The longest fingertip of our prosthetic hand is soft silicone, and it needs something firm inside so that a pinch doesn't fold it.

Heights are from the finger's last joint. The link below ends in a flat shoulder at 11.5 mm, with a round peg of 3.46 mm diameter standing on it up to 17 mm. A 1 mm spring pin crosses the peg at 15 mm and has to hold your part as well. The silicone is moulded round your part and ends at 36 mm in the nail's edge, but at 35 mm over the middle. It is about 13 mm wide and 10 mm deep over most of its length, and tapers over the last 6 mm. The nail is a flat on its back, 3.1 mm from the axis at 30 mm, and on the pad side a bevel starts at the shoulder, 2.9 mm from the axis.

A small object is pinched right at the tip. The worst load is 50 N across the pad at 33 mm. Water can creep in along the pin. 300 a year.

A tip-to-tip pinch needs support almost to the end, so the core runs from the shoulder at 11.5 mm to 33.5 mm and leaves about 1.5 mm of silicone over its point. It is 5 mm in diameter, which leaves silicone all round, though only 0.6 mm under the nail and 0.4 mm at the bevel. Over the last 3.5 mm it tapers to 3 mm, as the fingertip does.

The socket is 3.5 mm wide and 6.3 mm deep, 0.8 mm deeper than the peg is long, so the core seats on the shoulder. A 1 mm cross hole at 15 mm takes the pin.

The weakest place is the hollow part just past the peg's end, at 17 mm. There, 50 N × 16 mm on a 5 mm round with a 3.5 mm bore gives 86 MPa. Aluminium 6061-T6 bears that easily, is light at the finger's end and doesn't rust. The shape is round, so it is turned from bar.

CAD program (OpenSCAD, mm):

```openscad
// Long core.

$fn = 96;

TIP_LENGTH = 36;
FORK_END = 11.5;
SPIGOT_D = 3.5;
SPIGOT_END = 17;
CORE_D = 5;
CORE_SHORT = 2.5;
CROSS_PIN_D = 1;
CROSS_PIN_Z = 15;
SOCKET_END = SPIGOT_END + 0.8;

eps = 0.01;

module core_socket() {
    translate([0, 0, FORK_END - eps])
        cylinder(d = SPIGOT_D, h = SOCKET_END - FORK_END + eps);
}

module tip_room() {
    r = CORE_D / 2;
    end = TIP_LENGTH - CORE_SHORT;
    rotate_extrude()
        polygon([[0, FORK_END], [r, FORK_END], [r, end - 3.5], [r - 1, end], [0, end]]);
}

difference() {
    tip_room();
    core_socket();
    translate([0, 0, CROSS_PIN_Z])
        rotate([0, 90, 0])
            cylinder(d = CROSS_PIN_D, h = 2 * CORE_D, center = true);
}
```
